A drone's hatch lid is pulled shut by a turning finger. This part hangs under the lid and is what the finger catches.

Measure from the latch's upright axis and from the underside of the lid ring, with the lid shut.
- Finger: a steel pin, 4 mm in diameter, level, its centre 9.5 mm below the ring, reaching 39 mm from the axis. Locked, it points 15° aft of square to the craft's length; it swings in from the aft side.
- Lid ring: flat, with two M3 screws coming down 16 mm to the finger's side of the axis, 2 and 20 mm aft of it.
- It must catch a lid that stands up to 9 mm open, draw it down against 35 N of gasket force, and hold the finger against vibration.
- Wet with spray and rain; no grease.
- 100 a year.

The finger slides on an edge under load, in the wet, every time the battery is changed. A coating would wear off there, so I use 1.5 mm stainless 304, laser-cut, folded once and tumbled to smooth the edge.

The upright web stands 24 mm from the latch axis. Its ramp climbs 11.45 mm in two slopes. The first rises 8.5 mm over 11 mm, while the gasket hardly presses. The second rises about 3 mm over 10 mm, so the hand works against a gentle slope when the 35 N builds up.

Behind the ramp the finger drops 0.45 mm into a notch, and the gasket keeps it there. The slot above the notch is 4.9 mm high for the 4 mm finger, so it clears the lip on its way in.

The flange lies flat under the lid ring and is tapped M3 in both places. That gives three turns of thread, enough for 35 N, and needs no nuts.

The part in CadQuery (millimetres):

```python
"""Keeper."""

import math
import cadquery as cq

def tan(a):
    return math.tan(math.radians(a))


DOWEL = 4
LAND_Z = 67.5
GASKET_GAP = 3
LID_RING_Z = LAND_Z + GASKET_GAP
LATCH_AT = (-16, -156)
FINGER_Z = 61
FINGER_ANGLE = 15
KEEPER_X, KEEPER_T, KEEPER_YS, KEEPER_FOOT, KEEPER_FLANGE, DETENT = 24, 1.5, (-4, 26), 44, 11, 0.45
KEEPER_RAMP, KEEPER_SCREWS = [(20, 56.5), (31, 48)], [(0, -154), (0, -136)]


def keeper_sheet():
    """x runs aft from the latch rod's axis; y is the height, with the lid ring's underside at 70.5; z runs away from the rod and starts 24 from its axis.
    If the latch is already locked, the keeper stands on the finger and holds the lid 19 mm ajar."""
    rest, seat, top = (KEEPER_X + KEEPER_T / 2) * tan(FINGER_ANGLE), FINGER_Z - DOWEL / 2, LID_RING_Z - 2 * KEEPER_T
    (back, front), mouth, tip = KEEPER_YS, seat + DOWEL + 2 * DETENT, KEEPER_RAMP[-1][0]
    web = (
        cq.Workplane("XY")
        .polyline([(back, top), (back, KEEPER_FOOT), (tip, KEEPER_FOOT), *KEEPER_RAMP[::-1], (rest + 3.5, seat + DETENT), (rest + 2, seat + DETENT),
                   (rest + 0.9, seat), (rest - 3, seat), (rest - 3, mouth), (front, mouth), (front, top)])
        .close()
        .extrude(KEEPER_T)
        .edges("|Z")
        .filter(lambda e: e.Center().y < seat - DETENT or abs(e.Center().x - rest + 3) < 0.01)
        .fillet(1.2)
    )
    inner, outer, c = KEEPER_T, 2 * KEEPER_T, math.sqrt(0.5)
    flange = (
        cq.Workplane("YZ", origin=(back, top, 0))
        .moveTo(0, KEEPER_T)
        .threePointArc((outer * c, outer * c - inner), (outer, -inner))
        .lineTo(outer, -inner - KEEPER_FLANGE)
        .lineTo(inner, -inner - KEEPER_FLANGE)
        .lineTo(inner, -inner)
        .threePointArc((inner * c, inner * c - inner), (0, 0))
        .close()
        .extrude(front - back)
        .edges("|Y")
        .edges("<Z")
        .fillet(2)
    )
    return web.union(flange)


def keeper_holes():
    """Their mouths on the flange, as x and z."""
    return [(y - LATCH_AT[1], x - LATCH_AT[0] - KEEPER_X) for x, y in KEEPER_SCREWS]


screws = (
    cq.Workplane("XZ", origin=(0, LID_RING_Z, 0))
    .pushPoints(keeper_holes())
    .circle(3 / 2)
    .extrude(KEEPER_T)
)
keeper = keeper_sheet().cut(screws)

result = keeper
```
